Two leaves close an opening 592 mm wide and 257 high in the front of a steel cabinet, flush with its face. This is one leaf; the same piece must serve left and right. It swings on two 5 mm pivots, above and below, whose axis is 13.5 mm inside the opening's side edge and 10.5 mm behind the cabinet's face. A pot magnet behind the sheet holds it shut. A bought recessed pull snaps into a cut-out of 35 x 92 mm near the free edge. The leaf needs an M4 earth stud close to its pivots. It carries only its own weight and a hand's pull, indoors. Yearly need: 300 leaves.

The leaf must stay flat and give the pivots something to enter 10.5 mm behind its face. A shallow pan does both. I fold four 20 mm rims from 1.9 mm DC01, cut by laser with small corner notches so that the rims don't collide in the bends. Steel also lets the magnet hold without a striker.

Three gaps of 3 mm across the opening leave (592 - 9) / 2 = 291.5 mm for each leaf, and the height is 257 - 6 = 251 mm. The pivot holes are 5.3 mm, in line through the upper and lower rims.

The pull's cut-out is centred at mid-height, 42 mm from the free edge. With everything symmetrical about mid-height, a leaf turned end for end fits the other side.

It opens until its face meets the opening's edge: 2 x atan(13.5 / 10.5) = 104°. That needs no separate stop. A 4 mm hole in the pivot-side rim takes the earth stud.

CAD program (CadQuery, mm):

```python
"""Upper door."""

import cadquery as cq

GA14 = 1.9
UPPER_GAP = (592, 500, 757)
DOOR_SHEET = GA14
DOOR_PLAY = 3
DOOR_T = 20
DOOR_PIVOT = 10.5
PULL_IN = 42
PULL_CUT = (35, 92)
UPPER_DOOR = ((UPPER_GAP[0] - 3 * DOOR_PLAY) / 2, UPPER_GAP[2] - UPPER_GAP[1] - 2 * DOOR_PLAY)


def folded(plane, span, rim, t, run):
    """A sheet with a rim up at both ends of its span; the radius inside the bends is t."""
    s = span / 2
    return (
        cq.Workplane(plane)
        .moveTo(-s, rim)
        .vLineTo(2 * t)
        .tangentArcPoint((2 * t, -2 * t))
        .hLineTo(s - 2 * t)
        .tangentArcPoint((2 * t, 2 * t))
        .vLineTo(rim)
        .hLineTo(s - t)
        .vLineTo(2 * t)
        .tangentArcPoint((-t, -t))
        .hLineTo(2 * t - s)
        .tangentArcPoint((-t, t))
        .vLineTo(rim)
        .close()
        .extrude(run / 2, both=True)
    )


def pan(length, width, rim, t):
    """A tray with four rims up from z = 0, and a notch at each corner."""
    corner = 2 * t
    return folded("XZ", length, rim, t, width - 2 * corner).union(
        folded("YZ", width, rim, t, length - 2 * corner)
    )


def door(width, height):
    """Its face lies on z = 0, and it turns about y near its +x edge."""
    pull = (
        cq.Workplane("XY", origin=(PULL_IN - width / 2, 0, 0))
        .placeSketch(cq.Sketch().rect(*PULL_CUT).vertices().fillet(2))
        .extrude(DOOR_SHEET)
    )
    pivots = (
        cq.Workplane("XZ", origin=(width / 2 - DOOR_PIVOT, 0, DOOR_PIVOT))
        .circle(5.3 / 2)
        .extrude(height / 2, both=True)
    )
    # for its earth stud
    earth = cq.Workplane("YZ", origin=(width / 2, 0, DOOR_PIVOT)).circle(4 / 2).extrude(-DOOR_SHEET)
    return pan(width, height, DOOR_T, DOOR_SHEET).cut(pull).cut(pivots).cut(earth)


result = door(*UPPER_DOOR)
```
